- This panel fills the nose opening of a classroom robot and carries its ultrasonic sensor. Datum: table z 0, centreline x 0, axle y 0, nose toward −y.
- Opening in the body: half width 28 mm at z 47, 32.3 at z 22.7, with 0.3 mm play to add. The body's nose ends at y −70.5.
- Body bosses: 5.8 mm, facing down at (±21, −49.5), z 45.5, for 2.9 mm screws driven from below.
- Sensor: two cans of 16 mm, 26 mm apart, at z 28.8, with fronts at y −68.9. Its board is 45 × 20 × 1.6 mm, front face at y −56.9, with four 2.2 mm holes on 41 × 16 mm.
- The robot's floor stands behind the panel at y −62.7, from z 17.3 up. A pocket in it, open to the front and upward, takes the lower edge of the sensor's board: 45.8 mm wide, from z 18.6 up and back to y −54.9.
- Load: 50 N rearward at the lower edge, z 17.5, when the nose meets a low ledge.
- Pupils aim the robot by its centreline.
- 20,000 a year, used indoors.

A low ledge pushes at the lower edge, 27 mm below the screws. The panel's back therefore lies at y −62.9, only 0.2 mm ahead of the floor, which takes the push before the ears bend far.

It is an ABS moulding: a 1.8 mm face with a 2 mm rim standing 5.5 mm forward. The rim reaches y −70.2, so the sensor cans stay 1.3 mm behind it. The can holes are 16.8 mm, which leaves 0.4 mm all round.

Behind the face, two bosses take 2 mm screws at the top of the sensor board. Two posts with 1.8 mm pegs locate it below, which saves two screws.

Two ears reach back under the body's bosses. A ring on each centres its boss, and 2 mm of plastic lies between boss and screw head. A notch in the middle of the lower rim is the aiming mark.

The model, in build123d:

```python
"""Front panel."""

import math
from build123d import *

DRAFT = 1
THIN = 1.8  # wall of the smaller mouldings
ROOT_R = 0.6  # in inside corners
GAP = 0.2  # between mouldings
BOSS_D = 5.8
CLEAR_D = 3.2
SMALL_BOSS_D, SMALL_PILOT_D, SMALL_CLEAR_D = 4.2, 1.6, 2.2  # for 2.0 thread-forming screws
PANEL_Y, PANEL_FACE_Y = -70.2, -64.7
PANEL_BACK_Y = PANEL_FACE_Y + THIN
PANEL_EDGE = [(28, 16.5), (32.3, 22.7), (28, 47)]  # x, z of its corners
PANEL_CORNER_R, PANEL_HEEL_R, PANEL_RIM, NOTCH_W, NOTCH_DEEP = 1.8, 1.5, 2, 4, 0.8
EAR_X, EAR_Y, EAR_W, EAR_Z = 21, -49.5, 9, 43.5
CAN_L = 12
CAN_PITCH = 26
CAN_Z = 28.8
CAN_Y = -68.9
CAN_BORE = 16.8
RANGER_HOLES = (41, 16)
PCB_T = 1.6
RANGER_Y = CAN_Y + CAN_L
SEAT_T = 2
SPIGOT_DEEP = 1


def tan(degrees):
    return math.tan(math.radians(degrees))


def row(count, pitch):
    return [(k - (count - 1) / 2) * pitch for k in range(count)]


def turned(outline):
    """A solid of revolution about z through (radius, z) points."""
    with BuildPart(mode=Mode.PRIVATE) as body:
        with BuildSketch(Plane.XZ):
            Polygon(*outline, align=None)
        revolve(axis=Axis.Z)
    return body.part


def post(diameter, z0, z1, draft=DRAFT):
    """A round boss or pin of that diameter at z0, which widens toward z1."""
    return turned([(0, z0), (diameter / 2, z0), (diameter / 2 + abs(z1 - z0) * tan(draft), z1), (0, z1)])


def pilot_hole(diameter, z0, z1):
    """A cored hole for a thread-forming screw that enters at z0, with its lead-in."""
    lead = math.copysign(0.4, z1 - z0)
    return turned([(0, z0), (diameter / 2 + 0.3, z0), (diameter / 2, z0 + lead), (diameter / 2 - abs(z1 - z0) * tan(0.55), z1), (0, z1)])


def panel_outline(grow):
    with BuildSketch(mode=Mode.PRIVATE) as outline:
        Polygon(*PANEL_EDGE, *[(-x, z) for x, z in PANEL_EDGE[::-1]], align=None)
        if grow:
            offset(amount=grow, kind=Kind.INTERSECTION)
        fillet(outline.vertices(), max(PANEL_CORNER_R + grow, 0.8))
    return outline.sketch


def ear_holes():
    """Screw holes and the recesses that take the body's bosses, as the pins of a mould slide that draws upward"""
    seat = EAR_Z + SEAT_T
    pin = turned([(0, EAR_Z - 0.3), (CLEAR_D / 2, EAR_Z - 0.3), (CLEAR_D / 2, seat), (BOSS_D / 2 + 0.1, seat), (BOSS_D / 2 + 0.4, seat + 2), (0, seat + 2)])
    return [Pos(side * EAR_X, EAR_Y) * pin for side in (-1, 1)]


back, deep = Plane.XZ.offset(-PANEL_BACK_Y), PANEL_BACK_Y - PANEL_Y
with BuildPart() as panel:
    with BuildSketch(back):
        add(panel_outline(0.1))
    extrude(amount=deep, taper=DRAFT)
    fillet(panel.faces().sort_by(Axis.Y)[-1].edges(), PANEL_HEEL_R)
    with BuildSketch(Plane.XZ.offset(-PANEL_FACE_Y)) as floor:
        add(panel_outline(-PANEL_RIM - 0.2))
    with BuildSketch(Plane.XZ.offset(-PANEL_Y)) as mouth:
        add(panel_outline(-PANEL_RIM))
    loft([floor.sketch.face(), mouth.sketch.face()], mode=Mode.SUBTRACT)
    fillet(panel.faces().filter_by(Plane.XZ).sort_by(Axis.Y)[1].edges(), ROOT_R)
    fillet(panel.faces().sort_by(Axis.Y)[0].edges(), 0.4)
    with BuildSketch(Plane.XY.offset(PANEL_EDGE[0][1] - 1)):  # aiming notch
        Polygon((-NOTCH_W, PANEL_Y - NOTCH_DEEP), (NOTCH_W, PANEL_Y - NOTCH_DEEP), (0, PANEL_Y + NOTCH_DEEP), align=None)
    extrude(amount=PANEL_RIM + 2, mode=Mode.SUBTRACT)
    with BuildSketch(back):
        with Locations(*[(x, CAN_Z) for x in row(2, CAN_PITCH)]):
            Circle(CAN_BORE / 2)
    extrude(amount=THIN, mode=Mode.SUBTRACT)
    stand, peg = RANGER_Y - PANEL_BACK_Y, SMALL_CLEAR_D / 2 - GAP
    for x in row(2, RANGER_HOLES[0]):  # bosses above, and posts with pegs below, carry the ranger
        with Locations(Location((x, RANGER_Y, CAN_Z + RANGER_HOLES[1] / 2), (90, 0, 0))):
            add(post(SMALL_BOSS_D, 0, stand))
            add(pilot_hole(SMALL_PILOT_D, 0, stand + 0.4), mode=Mode.SUBTRACT)
        with Locations(Location((x, RANGER_Y, CAN_Z - RANGER_HOLES[1] / 2), (90, 0, 0))):
            add(turned([(0, -PCB_T), (peg - 0.3, -PCB_T), (peg, 0.3 - PCB_T), (peg, 0), (1.4, 0), (1.48, stand), (0, stand)]))
    with BuildPart():  # ears
        root = PANEL_BACK_Y - PANEL_HEEL_R - EAR_Y
        with BuildSketch(Plane.XY.offset(EAR_Z - 1)):
            with Locations(*[(side * EAR_X, EAR_Y) for side in (-1, 1)]):
                Circle(EAR_W / 2)
                Polygon((-EAR_W / 2 - 0.5, root), (EAR_W / 2 + 0.5, root), (EAR_W / 2, 0), (-EAR_W / 2, 0), align=None)
        extrude(amount=6)
        with BuildSketch(Plane.YZ):
            lean = -root * tan(0.6)
            with Locations((EAR_Y, EAR_Z)):
                Polygon((root, -lean), (-root, lean), (-root, SEAT_T + SPIGOT_DEEP - lean), (root, SEAT_T + SPIGOT_DEEP + lean), align=None)
        extrude(amount=EAR_X + EAR_W, both=True, mode=Mode.INTERSECT)
    add(ear_holes(), mode=Mode.SUBTRACT)

result = panel.part
```
